Between the gear and the motor of a robot joint, a partition carries the motor shaft's front bearing and keeps the gear's grease out of the windings.

- Datum: the gear's brim, its rear face at 0, positive toward the motor.
- The aluminium housing has a Ø121 JS6 bore from 0 to 5, ending in a shoulder. The partition must sit there without play, warm or cold.
- Bearing 30 × 42 × 7, from −2 to 5.
- Lip seal 32 × 42 × 4, from −9 to −5, on the Ø32 shaft.
- The gear is hollow, Ø79, and free as far as −24. The windings begin at 6.5.
- No grease may pass at the brim's edge, and the brim must not be bent.
- Load: about 1 kg of shaft and rotor, plus a light spring preload, plus the gear's thrust along the shaft: up to 290 N at its peak torque of 433 Nm, toward the gear when it brakes. When it drives, the thrust is toward the motor, and the shaft's rear bearing, bonded in the housing, takes it.
- 600 a year.

Everything here is round and must be concentric, so it is turned, in 6061 because an aluminium disc keeps its fit in a warm aluminium housing. The rim is 121.04 mm to js6. With 0.025 mm of tolerance on each part, the press stays between 0.015 and 0.065 mm. At its loosest it does not hold the disc alone: 1.4 MPa on 1500 mm² of rim, at a friction of 0.1, resists 210 N, and a braking gear pulls with up to 290 N toward the brim. The rim is therefore pressed in with retaining compound, over an activator, because bare aluminium cures it slowly. Spread over the rim, the whole 290 N is 0.2 MPa of shear, and such a compound bears several. It goes on the disc, not in the bore, so the excess is scraped back into the rebate, away from the windings, and is wiped out before the O-ring goes in.

The face stops 0.1 mm short of the brim, so the disc cannot bend it. Sealing is left to a 1 mm O-ring in a rebate at the rim: the brim leaves it 0.75 mm of height, a squeeze of a quarter.

Bearing and seal are both 42 mm outside, so they share one seat diameter, 41.99 mm, from opposite ends. A 3 mm web bored to 38 mm parts them and clears the shaft by 3 mm. The seal's sleeve, Ø50, reaches forward into the hollow gear, where the room is free, so the disc itself needs only 4.9 mm between gear and motor.

CAD program (FreeCAD, mm):

```python
"""Large front shield. Pressed home in the housing with retaining compound, clear of the flexspline's brim. The brim squeezes an O-ring in the rebate by a quarter, which keeps the gear's grease from the motor. The brim's rear face, the brief's 0, lies at z = -33 here; z runs toward the motor."""

import FreeCAD as App
import Part
from FreeCAD import Vector

LEAD = 0.5  # lead-in chamfer
BEARING_PRESS = 0.01
BEARINGS = {"6806": (30, 42, 7)}
SEAL = 4
SHIELD_PRESS = 0.04  # shield and housing are fine turned to IT6; the shaft's bearings have C3 clearance, since the fit closes their seat by 0.01
SHIELD_REBATE = (1.5, 0.75)
SHIELD_BELOW = 0.1

front = 81  # side port's axis to the front face
gear_lengths = (7, 14, 23, 4)  # room for the seal, circular spline, crossed roller bearing, flexspline's brim
shield = 5
stator = (115, 70, 42)  # outside, bore, length

# The levels along the axis
z_seat = sum(gear_lengths) - front
z_shield = z_seat + shield
z_front_bearing = z_shield - BEARINGS["6806"][2]
z_shaft_seal = z_front_bearing - 3 - SEAL
shield_d = stator[0] + 6
shield_ring = round(shield_d - 2 * SHIELD_REBATE[0])


def section(*corners):
    """Half section of a round piece. A corner is (diameter, z), or (diameter, z, chamfer)."""
    points, outline = [Vector(c[0] / 2, 0, c[1]) for c in corners], []
    for k, corner in enumerate(corners):
        neighbours = (points[k - 1], points[(k + 1) % len(points)])
        outline += [points[k] + (n - points[k]).normalize() * corner[2] for n in neighbours] if len(corner) > 2 else [points[k]]
    return Part.Face(Part.makePolygon(outline + [outline[0]]))


def press_seat(bearing):
    """Bore and depth for a pressed outer ring."""
    _, outside, width = BEARINGS[bearing]
    return outside - BEARING_PRESS, width


bearing, d, face, rebate = press_seat("6806")[0], shield_d + SHIELD_PRESS, z_seat + SHIELD_BELOW, z_seat + SHIELD_REBATE[1]
profile = section((bearing, z_shaft_seal, LEAD), (bearing + 8, z_shaft_seal, LEAD), (bearing + 8, face), (shield_ring, face), (shield_ring, rebate), (d, rebate), (d, z_shield, 0.3),
                  (bearing, z_shield, LEAD), (bearing, z_front_bearing), (bearing - 4, z_front_bearing), (bearing - 4, z_shaft_seal + SEAL), (bearing, z_shaft_seal + SEAL))

result = profile.revolve(Vector(0, 0, 0), Vector(0, 0, 1), 360)
Part.show(result)
```
